- Ties a tiller's tubular front bumper to the engine's feet.
- Bumper: two upright legs of 25 mm steel tube, their inner faces 115 mm apart. The plate is to become one piece with them.
- Engine: two M8 bolts, 80 mm apart, centred between the legs and 78 mm behind the legs' centre line. The plate lies on top of the feet, under the nuts.
- People lift the nose by the bumper: count on 450 N up or down at the legs. A second fixing lower down steadies the legs, but don't rely on it here.
- Outdoors, engine vibration.
- Volume: 6,000 a year.

A flat plate is enough, as the feet and the legs can be joined in one plane. It is 115 mm wide, so it just fills the space between the tubes, and 101 mm long. It runs 10 mm past the legs' centre line in front, which gives the welds plate on both sides of the line where it touches each tube. Behind the bolts it goes on for 13 mm.

The lift settles the thickness. Carried by the plate alone, 450 N × 78 mm = 35 Nm. At the bolts, two 9 mm holes leave 97 mm of width, and 4 mm of thickness gives 259 mm³, so 136 MPa. S235 carries that, and it welds easily to the tube.

The plate is blanked with its holes in one stroke and has rounded corners. It is powder-coated after welding, together with the bumper.

The part in OpenSCAD (millimetres):

```openscad
// Bumper plate. x runs rearward from the legs' centre line at -474 to the tiller's axle at 0; z = 0 is the plate's underside.

$fn = 96;

DECK_Z = 284;
CRANK = [-330, DECK_Z + 106];
ENGINE_BOLTS = [for (x = [-66, 96], y = [-40, 40]) [CRANK[0] + x, y]];
BUMPER_D = 25;
BUMPER_Y = 70;
BUMPER_FOOT = [-474, 134];
BUMPER_GAP = BUMPER_Y - BUMPER_D / 2;

x0 = BUMPER_FOOT[0] - 10;
x1 = ENGINE_BOLTS[0][0] + 13;

module outline(front_r, rear_r) {
    hull()
        for (s = [-1, 1]) {
            translate([x0 + front_r, s * (BUMPER_GAP - front_r)]) circle(r = front_r);
            translate([x1 - rear_r, s * (BUMPER_GAP - rear_r)]) circle(r = rear_r);
        }
}

linear_extrude(height = 4)
    difference() {
        outline(front_r = 3, rear_r = 8);
        for (i = [0, 1])
            translate(ENGINE_BOLTS[i]) circle(d = 9);
    }
```
